Design the bladed half of a closed centrifugal impeller that holds a window cleaning robot on the glass with 3000 Pa of suction at 25,000 rpm. It is carried by a knurled brass hub, 7 mm across and 6.5 mm long; the hub's motor end is the datum, and distances run from there toward the inlet. A separate shroud with a 26 mm eye closes the blades for good, with its seats for their edges 11.4 mm from the datum. The housing leaves a circle of 70 mm, and outside a radius of 18 mm its ceiling lies 0.5 mm from the datum. Inside that radius the heads of three motor screws reach to 1.2 mm from the datum, between radii of 9.2 and 14.8 mm. The ceiling is closed, and the housing's side outlets begin 2.5 mm from the datum. The impeller turns anticlockwise seen from the motor. The drive torque is 0.014 N m, the air may be damp, and the rotor, running in its own bearings in this housing, must be trimmed for balance. The yearly need is 60,000.

Pressure comes from tip speed: a 64 mm disc at 25,000 rpm runs at 84 m/s, and 1.2 x 84² gives 8.5 kPa as the limit for radial blades without loss. Backward blades keep some 40 to 55 % of that, 3.4 to 4.7 kPa, and 3 kPa is needed. The disc also clears the 70 mm housing by 3 mm all round.

I mould it in PC-ABS round the knurled hub, with three pin gates spaced evenly round the boss so that it fills evenly. Spin loads it lightly: density times tip speed squared is about 8 MPa.

Nine blades curve backward by 60 degrees between radii of 14.5 and 30.2 mm. They taper from 1.35 mm at the disc to 1.1 mm at the edge, so they draw from the mould. Each edge has a ridge 0.3 mm high that melts when the shroud is welded on by ultrasound.

The disc is 1.6 mm thick and leaves 1.9 mm to the ceiling. The disc passes the motor screws' heads with 1.2 mm to spare.

For balance, the disc's own edge is trimmed through the side outlets. A rim on the disc's back would lie less than 2.4 mm from the datum, under the closed ceiling, and the outlets begin only at 2.5 mm, so no cutter could reach it. The edge lies 2.4 to 4 mm from the datum and stands 1.1 mm outside the blades' rounded ends. With the rotor held still, a 2 mm cutter comes in radially, 0.2 mm clear of the outlet's upper edge, and takes 1.3 mm of the disc's thickness to a depth of 1 mm; the rotor is turned on in steps for a longer cut. Along a third of the edge that corrects 2.5 g mm, as much as this 8.5 g part gives when its mass lies 0.3 mm off centre.

The model, in CadQuery:

```python
"""Impeller. The hub's motor end, the datum, is at z = 47.5, and the inlet lies toward -z."""

from math import cos, radians, sin, tan
import cadquery as cq

IMPELLER_R, EYE_R, BLADES, BLADE_SWEEP, BLADE_T = 32, 13, 9, 60, (1.1, 1.35)
BLADE_Z = 36.1
IMPELLER_Z = 43.5
IMPELLER_T = 1.6
BLADE_DIRECTOR, BLADE_DIRECTOR_T = 0.3, (0.2, 0.55)  # energy director on each blade, drawn as it stands under the horn
IMPELLER_HUB = (41, 47.5)
IMPELLER_HUB_D = 7


def blade(thick, z):
    """One backward-curved blade, seen along the axis."""
    inner, outer = EYE_R + 1.5, IMPELLER_R - 1.8

    def at(r, part):
        angle = radians(-BLADE_SWEEP * part)
        return r * cos(angle), r * sin(angle)

    return (
        cq.Workplane("XY", origin=(0, 0, z))
        .moveTo(*at(inner, 0))
        .threePointArc(at((inner + outer) / 2, 0.6), at(outer, 1))
        .offset2D(thick / 2)
        .val()
    )


low, high = IMPELLER_HUB[0] + 0.5, IMPELLER_HUB[1] - 0.5
back, edge, r = IMPELLER_Z + IMPELLER_T, BLADE_Z + BLADE_DIRECTOR, IMPELLER_R
bore_r, hub_r, draft = IMPELLER_HUB_D / 2, (IMPELLER_HUB_D + 3.6) / 2, tan(radians(3))

impeller = (
    cq.Workplane("XZ")
    .polyline(
        [
            (bore_r, low),
            (hub_r, low),
            (hub_r + (IMPELLER_Z - low) * draft, IMPELLER_Z),
            (r, IMPELLER_Z),  # the balancing machine trims its edge, through the housing's outlets
            (r, back),
            (hub_r + (high - back) * draft, back),
            (hub_r, high),
            (bore_r, high),
        ]
    )
    .close()
    .revolve(360, (0, 0, 0), (0, 1, 0))
)

for heights, thicknesses in (((edge, IMPELLER_Z), BLADE_T), ((BLADE_Z, edge), BLADE_DIRECTOR_T)):
    loft = cq.Workplane(
        obj=cq.Solid.makeLoft([blade(thick, z) for z, thick in zip(heights, thicknesses)], True)
    )
    for i in range(BLADES):
        impeller = impeller.union(loft.rotate((0, 0, 0), (0, 0, 1), i * 360 / BLADES))

result = impeller
```
